Light-curtain bars stand upright in front of a machine's hood. Each needs holding at its top and bottom, by the same piece.

- Bar: 25 wide, 28 deep, 307 mm long; its centre line is 21 mm ahead of the hood's face
- Each bar end has four M3 threads, 7 mm deep, at ±8 across and ±9 mm front to back
- One end also has a 12 mm round socket in its centre, which takes a plug from outside
- Hood: one M4 thread in line with the bar, 20 mm beyond each bar end
- Someone may pull the bar forward at its middle with 50 N
- The bar must come off from the front with hand tools
- 1200 a year

One angle serves both ends if it also clears the socket, so it is a laser-cut strip of 2 mm DC01 with a single bend, as wide as the 25 mm bar.

The level leg is 35 mm long and reaches the bar's front face. A 13 mm hole passes the 12 mm socket. Only the front pair of M3 threads is used: at 30 mm from the hood, a driver works clear of the upright leg.

That leg is 31 mm high and lies on the hood, with a 4.5 mm hole at 20 mm. Two upright slots flank the hole.

Each bracket takes half of the 50 N pull. At the screw head's edge, with 18 mm of width left between and beside the slots, the bending stress is 25 × 15/12 = 31 MPa, so 2 mm is ample. Three diameters of hole and one pair of slots are all cut in the flat.

The part in CadQuery (millimetres):

```python
"""Curtain bracket. Its origin lies on the hood's face, level with the bar's end."""

import cadquery as cq

CLEAR = {3: 3.4, 4: 4.5, 5: 5.5, 6: 6.6, 12: 13}  # ISO 273 clearance holes

CURTAIN_W = 25
CURTAIN_D = 28
CURTAIN_Y = -21
CLIP_T, CLIP_H, CLIP_SCREW = 2, 31, 20  # curtain brackets
CURTAIN_CAP_HOLES = [(-8, -9), (-8, 9), (8, -9), (8, 9)]

CLIP_CAP_SCREWS = [(x, y + CURTAIN_Y) for x, y in CURTAIN_CAP_HOLES if y < 0]

FRONT = CURTAIN_Y - CURTAIN_D / 2
BEND = 2 * CLIP_T  # outer radius of the fold

bracket = (
    cq.Workplane("YZ")
    .moveTo(FRONT, 0)
    .lineTo(-BEND, 0)
    .tangentArcPoint((0, BEND), relative=False)
    .lineTo(0, CLIP_H)
    .lineTo(-CLIP_T, CLIP_H)
    .lineTo(-CLIP_T, BEND)
    .tangentArcPoint((-BEND, CLIP_T), relative=False)
    .lineTo(FRONT, CLIP_T)
    .close()
    .extrude(CURTAIN_W / 2, both=True)
)

# upright leg: screw hole and slots
bracket = (
    bracket.copyWorkplane(cq.Workplane("XZ"))
    .pushPoints([(0, CLIP_SCREW)])
    .circle(CLEAR[4] / 2)
    .cutBlind(CLIP_T)
    .copyWorkplane(cq.Workplane("XZ"))
    .pushPoints([(-7.5, CLIP_SCREW - 3), (7.5, CLIP_SCREW - 3)])
    .slot2D(12, 3.5, 90)
    .cutBlind(CLIP_T)
)

# level leg: middle hole and cap screws
bracket = (
    bracket.copyWorkplane(cq.Workplane("XY"))
    .pushPoints([(0, CURTAIN_Y)])
    .circle(13 / 2)
    .cutBlind(CLIP_T)
    .copyWorkplane(cq.Workplane("XY"))
    .pushPoints(CLIP_CAP_SCREWS)
    .circle(CLEAR[3] / 2)
    .cutBlind(CLIP_T)
)

result = bracket
```
